This lid closes the case of a DN500 vacuum gate valve, carries the air actuator and holds the linkage's pivot; 50 a year. It bolts and seals to a 620 × 198 mm flange with M12 threads, measured from the centre, 85 mm to front and back at 259 and 37 mm left and 37, 111, 185 and 259 mm right, and at each end 296 mm out and 37 mm either side. The actuator stands 155 mm left on four M12 × 25 screws, two along the lid and two across it on a 154 mm circle, through a 13 mm foot, and clamps a bellows flange on an 87.5 × 3.55 mm O-ring, while a 40 mm clevis and a link leaning up to 12.3° pass through; below, 244 mm left, a pivot boss, held by two M10 screws 56 mm apart and 12 mm deep, pushes up with 3.8 kN, in a vacuum baked at 150 °C.

Everything that moves hangs from this lid, and it also separates vacuum from air. I make it from one 304L plate, milled and ground on both faces, because each face carries a seal.

The thickness comes from the threads. The actuator's four M12 holes enter from above and the boss's two M10 holes from below, each with 15 mm of thread and drilled 18 mm deep. In 22 mm of plate that leaves 4 mm solid, so no screw opens a leak. This needs flat bottoms, as drawn: a 118° drill taken to 18 mm at its full width would run its point 3.1 mm further and leave only 0.9 mm under the M12 holes. So the drill stops with its point at 18 mm, and an end mill squares the bottom at that depth.

The stem opening is 76 mm, which gives the clevis 18 mm all round for the link to lean. Round it runs the bellows seal's groove, 2.7 mm deep, squeezing the 3.55 mm cord by 24%. A 5.3 mm land remains between groove and opening.

Sixteen 13.5 mm holes take the flange screws. Two M12 threads, 296 mm out on the centre line, take lifting eyes, or jacking screws that push on the flange to part the joint.

The part in CadQuery (millimetres):

```python
"""Bonnet."""

import cadquery as cq

CORE = {5: 4.2, 6: 5, 8: 6.8, 10: 8.5, 12: 10.2, 16: 14}
CLEAR = {5: 5.8, 6: 6.6, 8: 9, 10: 11, 12: 13.5}
RUN_OUT = 3
BOLT = 12
TOP_L, TOP_T, TOP_CORNER, SCREW_PITCH, END_X, STEM_X, FOOT_CIRCLE = 620, 22, 11, 74, 296, -155, 154
TOP_W = 198
ROW_Y = 85
END_Y = 37
OPENING_D, BASE_SEAL_D, BASE_GROOVE_H, BLIND_DEPTH = 76, 87.5, 2.7, 15
ROW_X = [(i - 3.5) * SCREW_PITCH for i in (0, 3, 4, 5, 6, 7)]  # the actuator's foot takes two places
RIM_SCREWS = [(x, s * ROW_Y) for s in (-1, 1) for x in ROW_X] + [(x, s * END_Y) for s in (-1, 1) for x in (-END_X, END_X)]
FOOT_SCREWS = [(STEM_X + x * FOOT_CIRCLE / 2, y * FOOT_CIRCLE / 2) for x, y in ((-1, 0), (1, 0), (0, -1), (0, 1))]
LIFTING_HOLES = [(-END_X, 0), (END_X, 0)]  # for two DIN 580 M12 eyes under a spreader, or for jacking screws
THIN_CORD = 3.55
THIN_GROOVE = 4.5
PIVOT_X = -244
BOSS_HOLES = 56

seal = BASE_SEAL_D + THIN_CORD
underside = cq.Workplane(cq.Plane(origin=(0, 0, 0), xDir=(1, 0, 0), normal=(0, 0, -1)))

result = (
    cq.Workplane("XY")
    .box(TOP_L, TOP_W, TOP_T, centered=(True, True, False))
    .edges("|Z")
    .chamfer(TOP_CORNER)
    .faces(">Z")
    .workplane(origin=(0, 0, 0))
    .tag("top")
    .pushPoints(RIM_SCREWS)
    .hole(CLEAR[BOLT])
    .workplaneFromTagged("top")
    .pushPoints(LIFTING_HOLES)
    .hole(BOLT)
    .workplaneFromTagged("top")
    .pushPoints([(STEM_X, 0)])
    .hole(OPENING_D)
    .workplaneFromTagged("top")
    .center(STEM_X, 0)
    .circle((seal + THIN_GROOVE) / 2)
    .circle((seal - THIN_GROOVE) / 2)
    .cutBlind(-BASE_GROOVE_H)
    .workplaneFromTagged("top")
    .pushPoints(FOOT_SCREWS)
    .cboreHole(CORE[BOLT], BOLT, BLIND_DEPTH, BLIND_DEPTH + RUN_OUT)
    .copyWorkplane(underside)
    .pushPoints([(PIVOT_X, s * BOSS_HOLES / 2) for s in (-1, 1)])
    .cboreHole(CORE[10], 10, BLIND_DEPTH, BLIND_DEPTH + RUN_OUT)
)
```
